- Insulates one copper switch blade from a steel shaft and turns it. Three sit side by side on the shaft, at 38 mm pitch.
- Datum: shaft axis; y = 0 at the blade's +y face; positions with the switch ON.
- Shaft: hexagon, 12 mm across flats. A steel plate on it stands at y = 18.4 beside the last carrier.
- Blade: 3.2 mm thick, with a 23.2 mm hole round the axis. Two 4 mm rivets hold it at x = -28 and -17.5, z = -5.
- A spring jaw under the shaft comes up to z = -12.6. A barrier, slit for the blades only, stands at x = -36. The carrier swings 32° upwards from ON.
- Opposite poles need 19 mm through air and 31.8 mm over surfaces, at 240 V, close to switching arcs.
- If one contact sticks, it holds the blade at x = -53. The spring (3.7 N m) and a 200 N pull on the lever (266 N at 40 mm) then put 14 N m through one carrier.
- 4,500 a year.

This part is insulator, spacer and crank at once, so it is moulded in one piece. Glass-filled polyester (BMC) resists tracking and stays stiff when hot. Compression moulding suits its thick sections.

The hub is 38 mm long, equal to the pole pitch. Three hubs in a row set the poles without spacers and leave 34.8 mm of surface between neighbouring blades, and about 32 mm from a rivet's head, against the 31.8 mm needed. At 23 mm across, the hub centres the blade and clears the jaw below by 1.1 mm.

The mould parts at the blade's seat, with 1° of draft on the hub each way. The hexagon is tightest there, at 12.05 mm, so it fits the shaft closest beside the blade.

A 6 mm thick arm carries the rivets well out from the axis. A stuck contact holds the blade with 14 / 0.053 m, or 264 N. The hub has 0.1 mm of play in the blade, so the rivets alone take this: 264 × (53 - 17.5) / 10.5, or about 890 N on the outer one, and 630 N the other way on the inner. On 4 × 6 mm of BMC, 890 N is 37 MPa, well within its compressive strength of over 100 MPa. Bending comes closer to the limit: where the arm meets the hub, 264 N × 41.5 mm on a section 6 × 16.3 mm gives 41 MPa, against a flexural strength of about 80 MPa. The sharp corner there and the rivet holes take some of that margin, so the first mouldings must be proved at 14 N m, with a riveted blade held at x = -53. The arm ends 34 mm out, short of the barrier.

The part in CadQuery (millimetres):

```python
"""Blade carrier."""

import math

import cadquery as cq

HEAVY = 4
COPPER = 3.2
DRAFT = 1
BLADE_HOLE = 4.1
POLE_PITCH = 38
MID_Y = -12
LANES = (-POLE_PITCH, 0, POLE_PITCH)
POLES = [MID_Y + y for y in LANES]
HEX_AF = 12
HUB_R = 11.5
BLADE_RIVETS = [(-28, -5), (-17.5, -5)]
CARRIER_T = 6
FAR = 50  # outer face of the steel plate beside the last carrier, on the same scale as POLES

inboard = FAR - HEAVY - POLES[-1] - COPPER / 2

outline = (
    cq.Sketch()
    .polygon([(0, 9), (-34, 1), (-34, -12), (0, -9), (0, 9)])
    .vertices("<X")
    .fillet(5)
)
p = cq.Workplane("XZ").placeSketch(outline).extrude(-CARRIER_T, taper=DRAFT)

for length in (-inboard, POLE_PITCH - inboard):
    hub = cq.Workplane("XZ").circle(HUB_R).extrude(length, taper=DRAFT)
    af = HEX_AF + 0.05
    end_af = af + 2 * abs(length) * math.tan(math.radians(DRAFT / 2))
    bore = (
        cq.Workplane("XZ")
        .polygon(6, af / math.cos(math.pi / 6))
        .workplane(offset=length)
        .polygon(6, end_af / math.cos(math.pi / 6))
        .loft(ruled=True)
    )
    p = p.union(hub).cut(bore)

rivets = (
    cq.Workplane("XZ")
    .pushPoints(BLADE_RIVETS)
    .circle(BLADE_HOLE / 2)
    .extrude(-CARRIER_T, taper=-DRAFT / 2)
)

result = p.cut(rivets)
```
